The four planet pins of a crawler's final drive stand in a fixed carrier, and this piece supports their free ends. The pin ends are 24.97 mm across, on a 60 mm radius, and each presses sideways on it with up to 24.8 kN. Midway between them the carrier's four legs end in one plane. Each leg has a 16 mm dowel at 82 mm radius that stands out 9.2 mm, and two M6 threads 84 mm out along the leg and 17.5 mm to either side. A ring gear of 195 mm tip diameter turns around it. The next stage turns 10.6 mm above the legs' ends, and its 64 mm boss reaches down through the middle. It must come off by its screws when the drive is serviced, and any holder must fit any carrier.

All the load lies in the plane of the piece, so a flat plate is enough. Laser-cut 9.53 mm S355 fills the 10.6 mm of room and leaves about 1 mm to the next stage. The screws are countersunk for the same reason.

At stall a pin bears on its hole with 24.8 kN / (25 × 9.2 mm) = 108 N/mm². The four dowels return the torque to the legs: 24.8 kN × 60 / 82 = 18.1 kN each, or 123 N/mm². Structural steel bears both, so no hardening is needed. The eight M6 screws only keep the plate down.

The holes for pins and dowels are reamed in one set-up and held in position to 0.03 mm. The carrier's holes are held as closely, so a pin or dowel can stand 0.03 mm off its hole's axis, and that takes 0.06 mm of room. The pin holes are therefore 25.03 mm, which gives the 24.97 mm ends just that, and the dowel holes 16.08 mm, which leaves 0.062 mm for a pressed dowel that may measure 16.018 mm. Holes of 25.00 and 16.03 mm would leave only 0.03 and 0.012 mm, and some plates wouldn't go on some carriers. With the wider holes the plates interchange and lift off. The outside is 189 mm, 3 mm clear of the ring gear, and the 68 mm bore clears the boss by 2 mm.

CAD program (build123d, mm):

```python
"""Slow holder."""

import math
from collections import namedtuple
from build123d import *

PLATE = 9.53
PIN_SLIP = 0.03  # the pins' ends are 0.03 under size too, which makes 0.06 of room
DOWEL_SLIP = 0.08  # a pressed dowel may be 0.018 over size, which leaves 0.062
CLEAR = {6: 6.6, 10: 10.5, 12: 13, 14: 15, 16: 17.5}  # holes for screws
SUNK_HEAD = 2.24  # an ISO 10642 head, in diameters of its thread
CASING_NOSE = 19
MODULE = 2.5
SHIFT = 0.4
SLOW_SUN = 16
SLOW_PLANET = 32
SLOW_PLANETS = 4
SLOW_R = MODULE * (SLOW_SUN + SLOW_PLANET) / 2
SHIM_T = 1
PLANET_PLAY = 0.2
PLANET_ROOM = 1
SLOW_CARRIER_D = 189
SLOW_CHEEK = 12
SLOW_W = 52
SLOW_SHANK_D = 25
SLOW_HOLDER_BORE = 68
SLOW_LEG_DOWEL = (82, 0)
SLOW_LEG_SCREWS = [(84, -17.5), (84, 17.5)]
TORQUE_DOWEL_D = 16
SLOW_FLOOR = CASING_NOSE + SLOW_CHEEK
SLOW_Z = SLOW_FLOOR + SHIM_T + PLANET_PLAY
SLOW_TOP = SLOW_Z + SLOW_W + PLANET_PLAY + SHIM_T


def polar(r, degrees):
    return r * math.cos(math.radians(degrees)), r * math.sin(math.radians(degrees))


def outline(corners):
    """A flat shape through corners (x, y), or (x, y, radius) where they are rounded."""
    with BuildSketch() as shape:
        points = [c[:2] for c in corners]
        turning = sum(a[0] * b[1] - a[1] * b[0] for a, b in zip(points, points[1:] + points[:1]))
        Polygon(*(points if turning > 0 else points[::-1]), align=None)
        for x, y, radius in (c for c in corners if len(c) == 3):
            fillet(shape.vertices().sort_by_distance((x, y, 0))[0], radius)
    return shape.sketch


def half_section(steps):
    """The points (r, z) of a turned piece from its steps (diameter, z), or (diameter, z, chamfer)."""
    corners, points = [Vector(s[0] / 2, s[1]) for s in steps], []
    for k, (step, here) in enumerate(zip(steps, corners)):
        ends = [here + (other - here).normalized() * step[2] for other in (corners[k - 1], corners[(k + 1) % len(steps)])] if len(step) == 3 else [here]
        points += [(p.X, p.Y) for p in ends]
    return points


def section(steps):
    return Plane.XZ * outline(half_section(steps))


def turned(steps):
    with BuildPart() as piece:
        revolve(section(steps), Axis.Z)
    return piece.part


def ring(bore, outside, low, high):
    return turned([(bore, low), (outside, low), (outside, high), (bore, high)])


def sunk_hole(d, deep):
    """A hole for a countersunk screw, downward from z = 0."""
    head = SUNK_HEAD * d
    return turned([(0, 0), (head, 0), (CLEAR[d], (CLEAR[d] - head) / 2), (CLEAR[d], -deep), (0, -deep)])


def tip_d(teeth, shift, module=MODULE):
    return module * (teeth + 2 + 2 * shift)


def planet_spots(r, count):
    return [polar(r, k * 360 / count) for k in range(count)]


def on_legs(count, *spots):
    """The same spots on each leg of a carrier, given outward along the leg and across it."""
    return [tuple(Vector(spot).rotate(Axis.Z, (k + 0.5) * 360 / count))[:2] for k in range(count) for spot in spots]


Stage = namedtuple("Stage", "rim_d pins shank_d room_d floor top holder_t dowels dowel_d screws")
SLOW = Stage(SLOW_CARRIER_D, planet_spots(SLOW_R, SLOW_PLANETS), SLOW_SHANK_D, tip_d(SLOW_PLANET, -SHIFT) + 2 * PLANET_ROOM, SLOW_FLOOR, SLOW_TOP, PLATE,
             on_legs(SLOW_PLANETS, SLOW_LEG_DOWEL), TORQUE_DOWEL_D, on_legs(SLOW_PLANETS, *SLOW_LEG_SCREWS))
stage = SLOW
outside = SLOW_CARRIER_D
bore = SLOW_HOLDER_BORE

with BuildPart() as holder:
    add(ring(bore, outside, 0, stage.holder_t))
    with Locations(*stage.pins):
        Hole((stage.shank_d + PIN_SLIP) / 2)
    with Locations(*stage.dowels):
        Hole((stage.dowel_d + DOWEL_SLIP) / 2)
    with Locations(*[(x, y, stage.holder_t) for x, y in stage.screws]):
        add(sunk_hole(6, stage.holder_t), mode=Mode.SUBTRACT)

result = holder.part
```
